Inside the base of a gas urn, a pipe leads natural gas from the hose connection at the rear to the control cock. Both have an M10 × 1 port for a 6 mm tube with a DIN 3862 ring and a DIN 3871 union screw, and the tube enters each port by 14 mm. The two ports face each other at the same height: their mouths are 83 mm apart along their axes, and the axes are parallel and 79 mm apart sideways. Ring and screw together need 19 mm of straight tube outside the mouth while they are being fitted. The pipe is fitted to the cock first; the hose connection then comes in from outside, through the rear wall, and slides over the pipe's other end. The flow is 0.19 m³ an hour at 18 mbar, of which the pipe may lose 1 mbar. Yearly need: 20,000.

Two parallel ports with a sideways offset call for an S in one plane: two bends of 90 degrees. The tube is 6 × 1 mm aluminium 3003, which is easily bent and soft enough for the rings to seal on.

Both bends have a 20 mm centre-line radius, over three diameters, so the tube keeps its round section. The cross run lies 40 mm from one mouth and 43 mm from the other. That leaves straight ends of 34 and 37 mm. With 14 mm in the port, at least 20 mm remains outside, so ring and screw can wait on the straight while the pipe is put in place.

Gas moves at about 4 m/s in the 4 mm bore. Over 173 mm of tube with its bends and ends this costs roughly 0.3 mbar. The bends also give a little, which takes up small errors in the ports' positions.

The part in FreeCAD (millimetres):

```python
"""Feed pipe."""

import math

import FreeCAD as App
import Part
from FreeCAD import Vector

HOUSING_R = 125.5
COCK_X = 110
INLET_Z = -31
INLET_END = 22
PIPE_D, PIPE_BORE, PIPE_BEND, PIPE_Y = 6, 4, 20, 62  # a soft tube, from a bulkhead hose tail in the rear wall to the cock
UNION_DEPTH = 14
BULKHEAD_L = 20.5

PIPE_START = (COCK_X + INLET_Z, INLET_END - UNION_DEPTH)
PIPE_END = (0, HOUSING_R - BULKHEAD_L + UNION_DEPTH)
run = PIPE_END[0] - PIPE_START[0]
rise = PIPE_END[1] - PIPE_START[1]
cross_y = PIPE_Y - PIPE_START[1]

# distance from each corner to the middle of its bend, along x and y
mid = PIPE_BEND * (1 - math.cos(math.radians(45)))

p0 = Vector(0, 0, 0)
p1 = Vector(0, cross_y - PIPE_BEND, 0)
p2 = Vector(-PIPE_BEND, cross_y, 0)
p3 = Vector(run + PIPE_BEND, cross_y, 0)
p4 = Vector(run, cross_y + PIPE_BEND, 0)
p5 = Vector(run, rise, 0)

path = Part.Wire([
    Part.LineSegment(p0, p1).toShape(),
    Part.Arc(p1, Vector(-mid, cross_y - mid, 0), p2).toShape(),
    Part.LineSegment(p2, p3).toShape(),
    Part.Arc(p3, Vector(run + mid, cross_y + mid, 0), p4).toShape(),
    Part.LineSegment(p4, p5).toShape(),
])


def sweep(diameter):
    profile = Part.Wire([Part.makeCircle(diameter / 2, p0, Vector(0, 1, 0))])
    return path.makePipeShell([profile], True, False)


result = sweep(PIPE_D).cut(sweep(PIPE_BORE))
Part.show(result)
```
